- Base of a motorised ankle exerciser; it carries the leg section, which tilts from level to 60°. 2,000 a year, for indoor use.
- Datum: the pivot axis, 150 mm above the table. Two pivot bolts with 7.93 mm shanks lie on it.
- The leg section is 162.8 mm wide, with a 1.6 mm friction washer on each side.
- An M6 clamp stud on each side, 50 mm toward the knee and 33 mm below the axis, pulls 1,300 N.
- A lock body, 14 mm across, stands out from one side at 87 mm kneeward and 50 mm below. It swings up with the leg section.
- Four push-in feet with 10 mm necks hold the base 4 mm off the table. Their heads stand 3 mm above its floor.
- From 35 mm kneeward, the leg section lies 10 mm above the table when level.
- Load: 100 N on the leg, acting 160 mm kneeward at 60° and up to 217 mm when slightly raised. The machine's own 70 N acts up to 73 mm kneeward.

One channel does the whole job: a floor and two cheeks, laser cut from S235, bent twice and powder coated. The cheeks are 166 mm apart inside, which is the leg section plus its two washers. They are joined only by the floor, so the sheet is 2.5 mm thick. Floor and foot heads together reach 9.5 mm above the table, just under the leg section.

The pivot holes are reamed to 8 mm in a jig after bending, so that they line up. They are plugged for the powder coat: 0.08 mm of it on the wall would narrow them to 7.84 mm, and the 7.93 mm shanks wouldn't go in. The stud holes are 7 mm. The knee-side edge of each cheek is hollowed and passes the lock body with about 3 mm to spare.

The feet are 336 mm apart lengthwise and 126 mm across. The rear pair stands 170 mm kneeward, so at 60° the load acts 10 mm inside it. With the leg section slightly raised, the machine's weight holds 70 N × 97 mm, or 6.8 N·m, against 100 N × 47 mm, or 4.7 N·m. A floor 36 mm shorter, with the rear feet at 134 mm, would hold the load at 60° but not at 217 mm: that is 8.3 N·m against 4.3 N·m, and the base would tip at about 51 N. A note in the instructions wouldn't stop it tipping. The cheeks run on low to the floor's knee end and stiffen it above the feet. The slots and the star are cut in the same laser pass.

The model, in build123d:

```python
"""Stand."""

from math import asin, atan2, cos, degrees, dist, hypot, radians, sin
from build123d import *

AXIS_Z = 150  # pivot axis above the table
PIVOT_D = 8  # reamed to H7
FOOT_H = 4
STAND_T, STAND_Y, STAND_Z = 2.5, 85.5, FOOT_H - AXIS_Z
STAND_FRONT, STAND_REAR = -186, 179  # the rear feet stand far enough kneeward for a load on the raised leg section
CHEEK_ROOT = STAND_Z + 2 * STAND_T  # where the bend ends; inside radii are one thickness
CHEEK = [(STAND_FRONT, CHEEK_ROOT, 0), (STAND_REAR, CHEEK_ROOT, 0), (155, -138, 24), (170, -14, -100), (-158, -146, 250),
         (0, 0, 35), (-80, -23, -48), (-136, 30, -125), (-149, -144, 37)]
CHEEK_VENT_W = 10
CHEEK_VENTS = [((-58, -113), (-56, -126)), ((-8, -80), (1, -125)), ((17, -63), (30, -125))]
CHEEK_SLIT_W = 3.5
CHEEK_SLITS = [[(-173, -133, 0), (-142, -145, -33), (-89, -95, 0)], [(-81, -93, 0), (-125, 6, 108), (-24, -34, 0)]]
CHEEK_DROP = [(-104, -127, 1.5), (-85, -124.5, 5)]
CHEEK_STAR = ((-29, -109), 15, 8.5, 0)  # centre, tip radius, root radius, angle of one tip
FOOT_HOLE = 10
FOOT_D = 18
FOOT_Y = 63
STAND_FEET = [(x, y) for x in (STAND_FRONT + 20, STAND_REAR - FOOT_D / 2) for y in (-FOOT_Y, FOOT_Y)]
CLAMP_AT = (50, -33)
CLAMP_HOLE = 7


def polar(r, angle, centre=(0, 0)):
    return centre[0] + r * cos(radians(angle)), centre[1] + r * sin(radians(angle))


def straights(marks):
    """Start, end and heading of the straight run from each mark to the next."""
    runs = []
    for (x0, y0, r0), (x1, y1, r1) in zip(marks, marks[1:]):
        heading = degrees(atan2(y1 - y0, x1 - x0) - asin((r1 - r0) / hypot(x1 - x0, y1 - y0)))
        runs.append((polar(r0, heading - 90, (x0, y0)), polar(r1, heading - 90, (x1, y1)), heading))
    return runs


def track(marks, closed=False):
    """The lines and arcs through a row of marks."""
    runs = straights([*marks, marks[0]] if closed else marks)
    with BuildLine() as path:
        for start, end, _ in runs:
            Line(start, end)
        for (_, end, heading), (start, _, _) in zip(runs, runs[1:] + runs[:closed]):
            if dist(end, start) > 1e-6:
                TangentArc(end, start, tangent=polar(1, heading))
    return path.line


def outline(marks):
    with BuildSketch() as sketch:
        make_face(track(marks, closed=True).edges())
    return sketch.sketch


def inset(marks, by):
    return [(x, y, r - by) for x, y, r in marks]


def band(marks, width, round_ends=False):
    """A strip of even width along an open row of marks."""
    left, right = inset(marks, width / 2), inset(marks, -width / 2)
    ends = [(straights(left)[i][j], straights(right)[i][j]) for i, j in ((0, 0), (-1, 1))]
    with BuildSketch() as sketch:
        with BuildLine():
            add(track(left))
            add(track(right))
            for end in ends:
                Line(*end)
        make_face()
        if round_ends:
            with Locations(marks[0][:2], marks[-1][:2]):
                Circle(width / 2)
    return sketch.sketch


def slot(start, end, width):
    return outline([(*start, width / 2), (*end, width / 2)])


def star(centre, tip, root, angle):
    with BuildSketch() as sketch:
        Polygon(*[polar(root if k % 2 else tip, angle + 36 * k, centre) for k in range(10)], align=None)
    return sketch.sketch


def channel(half, t, r):
    """Floor and both bends of a channel that opens toward +y, its underside on y = 0."""
    with BuildSketch() as sketch:
        add(band([(t / 2 - half, r + t + 1, 0), (r + t - half, r + t, r + t / 2), (half - r - t, r + t, r + t / 2), (half - t / 2, r + t + 1, 0)], t))
        with Locations((0, r + t)):
            Rectangle(3 * half, 2, align=(Align.CENTER, Align.MIN), mode=Mode.SUBTRACT)
    return sketch.sketch


def sides(half, t):
    """The planes from which the near and the far wall of a channel are extruded."""
    return Plane.XZ.offset(half - t), Plane.XZ.offset(-half)


def stand_cheek():
    with BuildSketch() as cheek:
        add(outline(CHEEK))
        add([slot(*vent, CHEEK_VENT_W) for vent in CHEEK_VENTS], mode=Mode.SUBTRACT)
        add([band(slit, CHEEK_SLIT_W, round_ends=True) for slit in CHEEK_SLITS], mode=Mode.SUBTRACT)
        add([outline(CHEEK_DROP), star(*CHEEK_STAR)], mode=Mode.SUBTRACT)
        with Locations(CLAMP_AT):
            Circle(CLAMP_HOLE / 2, mode=Mode.SUBTRACT)
    return cheek.sketch


def stand_floor_holes():
    with BuildSketch() as holes:
        with Locations(*STAND_FEET):
            Circle(FOOT_HOLE / 2)
    return holes.sketch


with BuildPart() as stand:
    with BuildSketch(Plane.YZ.offset(STAND_FRONT)):
        with Locations((0, STAND_Z)):
            add(channel(STAND_Y, STAND_T, STAND_T))
    extrude(amount=STAND_REAR - STAND_FRONT)
    with BuildSketch(*sides(STAND_Y, STAND_T)):
        add(stand_cheek())
    extrude(amount=STAND_T)
    with BuildSketch(Plane.XY.offset(STAND_Z)):
        add(stand_floor_holes())
    extrude(amount=STAND_T, mode=Mode.SUBTRACT)
    with Locations(Plane.XZ):
        Hole(PIVOT_D / 2)

result = stand.part
```
